- Fixed body and rails of a small positioning slide. Datum: middle of the underside, x along travel, z up.
- Machine: M4 screws from above at x ±25 and ±50, y ±25.
- Table: runs ±27 mm on 3 mm balls, centres at y ±20.6, z 20, 45° contact, about 52 N on the worst in use. Its legs hang outside y ±21.2 down to z 17; its deck is at z 24. It slides on from the -x end. A 0.8 mm wire along each row, at y ±18.55, z 20, keeps its balls in and runs inside the rail's groove.
- Nut block between the rails: ±11 wide above z 16.2, narrowing to ±7.1 at z 7.8.
- Drive housing on the end at x 70: M3 at y ±19.5, z 9; 3 mm dowels at y ±21.5, z 4. A forced stop pulls it off with 1.65 kN at z 15.
- M4 stop screw at x -31.5, y 0.
- Sensor board 105.5 x 14, centred at x 8.25, y -10, top at z 2.5; sensors look up into the channel.
- Sensor shroud: 65 x 7.8, centred at x -3.5, y -7.5; stands on the board and fills a window in the channel's floor. Before the board goes in, the table's sensor flag, 10.4 wide and reaching to y -2.1, and its two M2 screws go in from below through a bay of that window.
- Cover under the board: 1.5 thick, 0.2 inside the underside. M2 screws hold it at x -41.5, 17.7 and 58, y -14, through the board, and at x 48, y 15.
- 3 mm sensor lead leaves at x 70, y 16.6, z 15.2.
- Wiped with alcohol and water. 300 a year.

Balls on flat ground flanks need hard steel, and wiping needs stainless, so the base is 420, milled soft, hardened to 55 HRC and ground on its underside, motor end and raceways. The rails are ribs of the same piece, so no joint lies between mounting face and raceway.

The ribs are 4 mm wide at the top. The channel walls lean 25°, which follows the nut block and thickens the ribs toward their roots. A slot at each groove's apex lets the wheel run out and clears the table's wire by 0.3 mm, and the rib's root has a 0.6 mm relief. Bell mouths at the -x end lead the balls on.

The ledges are 13 mm thick. Counterbores 8 mm deep sink the M4 heads and leave 5 mm under them. The dowel holes are ground after hardening, from the raceways, to 3.02 mm. The board sits in a stepped recess of the underside, and a slanted 3.2 mm duct takes the lead up to the end of one rib. Two M3 threads sit in the free end.

The model, in build123d:

```python
"""Base."""

from math import radians, sin, tan
from build123d import *

WIDTH = 60
PITCH = {2: 0.4, 2.5: 0.45, 3: 0.5, 4: 0.7}  # ISO metric coarse
CLEAR = {2: 2.2, 2.5: 2.9, 3: 3.4, 4: 4.5}
DRILL_POINT = 140
BASE_L = 140
BASE_END = BASE_L / 2
BASE_EDGE = 0.5
LEDGE_Z = 13
RIB_Z, RIB_OUT, RIB_IN, RIB_STEP = 23, 20, 16, 1
FLOOR_Z, FLOOR_HALF, FLOOR_R, WALL_ANGLE = 7, 8, 3.2, 25
WALL_TOP = FLOOR_HALF + (RIB_Z - RIB_STEP - FLOOR_Z) * tan(radians(WALL_ANGLE))
ROOT_RELIEF_H, ROOT_RELIEF_DEPTH = 2, 0.6
MOUNT_Y = 25
MOUNT_HOLES = [(x, y) for x in (-50, -25, 25, 50) for y in (-MOUNT_Y, MOUNT_Y)]
MOUNT_BORE, MOUNT_BORE_DEPTH = 8, 8
END_HOLE_Y, END_HOLE_Z, END_THREAD, END_DRILLED = 18, 7, 6.5, 7.5
DOWEL_HOLE = 4
FOOT_SCREW_Y, FOOT_SCREW_Z = 19.5, 9
FOOT_DOWEL_Y = 21.5
FOOT_DOWEL_Z = 4
FOOT_SLIP = 3.02
FOOT_PILOT = 2.8
FOOT_DRILLED = 5
STOP_X = -31.5
BALL_D = 3  # the ball that fits the ground raceways without play
RACE_Y, RACE_Z = 20.6, 20  # centre line of the loaded balls
ARCH_R, CONTACT_ANGLE = 1.7, 45  # Gothic arch; for want of a form wheel each flank is ground flat on its contact tangent
RELIEF_W = 1.4
RAIL_RELIEF = 2.8
ENTRY_L, ENTRY_FLARE = 2, 0.15  # bell mouths at both ends of the table's raceways and at the rails' free end
FLAG_X = -3.5
SMALL_EDGE = 0.3
BEAM_Y = -7.5
BOARD_FROM, BOARD_TO, BOARD_Y, BOARD_W, BOARD_T, BOARD_R, BOARD_SEAT = -44.5, 61, -10, 14, 0.8, 2.5, 2.5
BOARD_X, BOARD_L, BOARD_Z = (BOARD_FROM + BOARD_TO) / 2, BOARD_TO - BOARD_FROM, BOARD_SEAT - BOARD_T
BOARD_HOLES, BOARD_PLAY = [(x, -14) for x in (-41.5, 17.7, 58)], 0.3
PARTS_POCKETS, PARTS_W, PARTS_Z, POCKET_R = [(-38.7, 14.9), (20.5, 55.2)], 13, 4.6, 2  # room over the board's parts
SHROUD_L = 65
SHROUD_W = 7.8
SHROUD_PLAY = 0.1
BAY_HALF, BAY_ROOT, BAY_Y = 5.5, 9, -1.5  # the flag and its screws go in through this bay of the shroud's window
SOCKET_X = 50
SOCKET_Y = -6
GROOVE, GROOVE_W = [(SOCKET_X, SOCKET_Y), (SOCKET_X, 6), (54.5, 9.6)], 8  # the sensor cores' groove
DUCT_MOUTH, DUCT_WAY, DUCT_D, DUCT_L = (BASE_END, 16.6, 15.2), (1, 0.45, 0.9), 3.2, 20  # from that groove up to the end of the far rib
COVER_LAP = 1
COVER_R = 2.6
COVER_TAB_X = 44
COVER_TAB_Y = 19
COVER_HOLE, COVER_THREAD_Z, COVER_DRILLED_Z = (48, 15), 6.9, 7.7
DOWN = (Align.CENTER, Align.CENTER, Align.MAX)
SIDES = (-1, 1)


def facing(origin, normal):
    """A place on a face whose outward normal is given."""
    return Plane(origin, z_dir=normal).location


def both_sides(half):
    """A closed outline from its right half."""
    return half + [(-u, v) for u, v in reversed(half)]


def plain_hole(d, depth):
    Cylinder(d / 2, depth, align=DOWN, mode=Mode.SUBTRACT)


def blind_hole(d, depth):
    """A drilled hole that ends in the drill's point."""
    plain_hole(d, depth)
    with Locations((0, 0, -depth)):
        Cone(0, d / 2, d / 2 / tan(radians(DRILL_POINT / 2)), align=DOWN, mode=Mode.SUBTRACT)


def countersink(d):
    Cone(0, d / 2, d / 2, align=DOWN, mode=Mode.SUBTRACT)


def tapped_hole(size, thread, drilled=None):
    """A metric thread at its major diameter, with the core hole below it."""
    plain_hole(size, thread)
    if drilled:
        blind_hole(size - PITCH[size], drilled)


def raceway(toward, relief):
    """Gothic arch round the ball's centre, with its relief slot on the side toward which it is cut."""
    shift = (ARCH_R - BALL_D / 2) * sin(radians(CONTACT_ANGLE))
    with BuildSketch() as arch:
        with Locations((-toward * shift, -shift)):
            Circle(ARCH_R)
        with Locations((-toward * shift, shift)):
            Circle(ARCH_R, mode=Mode.INTERSECT)
        with Locations((toward * relief / 2, 0)):
            Rectangle(relief, RELIEF_W)
    return arch.sketch


def bell_mouth():
    """Eases the balls into a raceway; the cone runs out inside the ball's own room."""
    Cone(BALL_D / 2 - ENTRY_FLARE / 2, BALL_D / 2 + ENTRY_FLARE, 1.5 * ENTRY_L, align=DOWN, mode=Mode.SUBTRACT)


def groove(points, width):
    """The trace of a cutter along straight moves."""
    with BuildSketch() as trace:
        for a, b in zip(points, points[1:]):
            SlotCenterPoint(((a[0] + b[0]) / 2, (a[1] + b[1]) / 2), b, width)
    return trace.sketch


def base_section():
    with BuildSketch() as section:
        Polygon(*both_sides([(WIDTH / 2, 0), (WIDTH / 2, LEDGE_Z), (RIB_OUT, LEDGE_Z), (RIB_OUT, RIB_Z), (RIB_IN, RIB_Z),
                             (RIB_IN, RIB_Z - RIB_STEP), (WALL_TOP, RIB_Z - RIB_STEP), (FLOOR_HALF, FLOOR_Z)]), align=None)
        fillet([v for v in section.vertices() if abs(v.Y - FLOOR_Z) < 0.01], FLOOR_R)
        chamfer([v for v in section.vertices() if abs(v.X) == WIDTH / 2 or (abs(v.X), v.Y) == (RIB_OUT, RIB_Z)], BASE_EDGE)
    return section.sketch


def shroud_outline(play=0):
    """About the middle sensor; with play, the shroud's window in the channel's floor."""
    end, side = SHROUD_L / 2 + play, SHROUD_W / 2 + play
    with BuildSketch() as outline:
        Polygon(*both_sides([(end, -side), (end, side), (BAY_ROOT + play / 2, side), (BAY_HALF + play / 2, BAY_Y - BEAM_Y + play)]), align=None)
        fillet(outline.vertices(), POCKET_R + play)
    return outline.sketch


def cover_outline(play=0):
    """With play, the cover's rebate in the underside of the base."""
    lap = COVER_LAP + play
    left, right, near, far = BOARD_FROM - lap, BOARD_TO + lap, BOARD_Y - BOARD_W / 2 - lap, BOARD_Y + BOARD_W / 2 + play
    bay = [(FLAG_X + u, v) for u, v in both_sides([(BAY_ROOT + lap, far), (BAY_HALF + lap, BAY_Y + lap)])]
    with BuildSketch() as outline:
        Polygon((left, near), (right, near), (right, COVER_TAB_Y + play), (COVER_TAB_X - play, COVER_TAB_Y + play), (COVER_TAB_X - play, far), *bay, (left, far), align=None)
        fillet(outline.vertices(), COVER_R + play)
    return outline.sketch


with BuildPart() as base:
    extrude(Plane.YZ * base_section(), BASE_END, dir=(1, 0, 0), both=True)
    ends = base.faces().sort_by(Axis.X)
    chamfer(ends[0].edges() + ends[-1].edges(), BASE_EDGE)
    # Raceways, and the relief at the root of each rib
    with BuildSketch(Plane.YZ):
        for s in SIDES:
            with Locations((s * RACE_Y, RACE_Z)):
                add(raceway(-s, RAIL_RELIEF))
            with Locations((s * RIB_OUT, LEDGE_Z + ROOT_RELIEF_H / 2)):
                Rectangle(2 * ROOT_RELIEF_DEPTH, ROOT_RELIEF_H)
    extrude(amount=BASE_END, both=True, mode=Mode.SUBTRACT)
    with Locations(*[facing((-BASE_END, s * RACE_Y, RACE_Z), (-1, 0, 0)) for s in SIDES]):
        bell_mouth()
    # Mounting holes for ISO 4762 M4, and the stop screw's thread
    with Locations(*[(x, y, LEDGE_Z) for x, y in MOUNT_HOLES]):
        plain_hole(CLEAR[4], LEDGE_Z)
        plain_hole(MOUNT_BORE, MOUNT_BORE_DEPTH)
    with Locations((STOP_X, 0, FLOOR_Z)):
        tapped_hole(4, FLOOR_Z)
    # End faces; the dowel holes are ground from the raceways, so that the housing always goes back in line
    with Locations(*[facing((-BASE_END, s * END_HOLE_Y, END_HOLE_Z), (-1, 0, 0)) for s in SIDES],
                   *[facing((BASE_END, s * FOOT_SCREW_Y, FOOT_SCREW_Z), (1, 0, 0)) for s in SIDES]):
        tapped_hole(3, END_THREAD, END_DRILLED)
    with Locations(*[facing((BASE_END, s * FOOT_DOWEL_Y, FOOT_DOWEL_Z), (1, 0, 0)) for s in SIDES]):
        blind_hole(FOOT_PILOT, FOOT_DRILLED)
        plain_hole(FOOT_SLIP, DOWEL_HOLE)
        countersink(FOOT_SLIP + 2 * SMALL_EDGE)
    # Rebate for the cover, recess for the sensor board, room over its parts and groove for its cores
    extrude(cover_outline(BOARD_PLAY), BOARD_Z, dir=(0, 0, 1), mode=Mode.SUBTRACT)
    with BuildSketch():
        with Locations((BOARD_X, BOARD_Y)):
            RectangleRounded(BOARD_L + 2 * BOARD_PLAY, BOARD_W + 2 * BOARD_PLAY, BOARD_R + BOARD_PLAY)
    extrude(amount=BOARD_SEAT, mode=Mode.SUBTRACT)
    with BuildSketch():
        for start, end in PARTS_POCKETS:
            with Locations(((start + end) / 2, BOARD_Y)):
                RectangleRounded(end - start, PARTS_W, POCKET_R)
        add(groove(GROOVE, GROOVE_W))
    extrude(amount=PARTS_Z, mode=Mode.SUBTRACT)
    # Window for the shroud, duct for the sensor lead and threads for board and cover
    extrude(Pos(FLAG_X, BEAM_Y) * shroud_outline(SHROUD_PLAY), RACE_Z, dir=(0, 0, 1), mode=Mode.SUBTRACT)
    with Locations(facing(DUCT_MOUTH, DUCT_WAY)):
        Cylinder(DUCT_D / 2, 2 * DUCT_L, mode=Mode.SUBTRACT)
    with Locations(*[facing((x, y, 0), (0, 0, -1)) for x, y in [*BOARD_HOLES, COVER_HOLE]]):
        tapped_hole(2, COVER_THREAD_Z, COVER_DRILLED_Z)

result = base.part
```
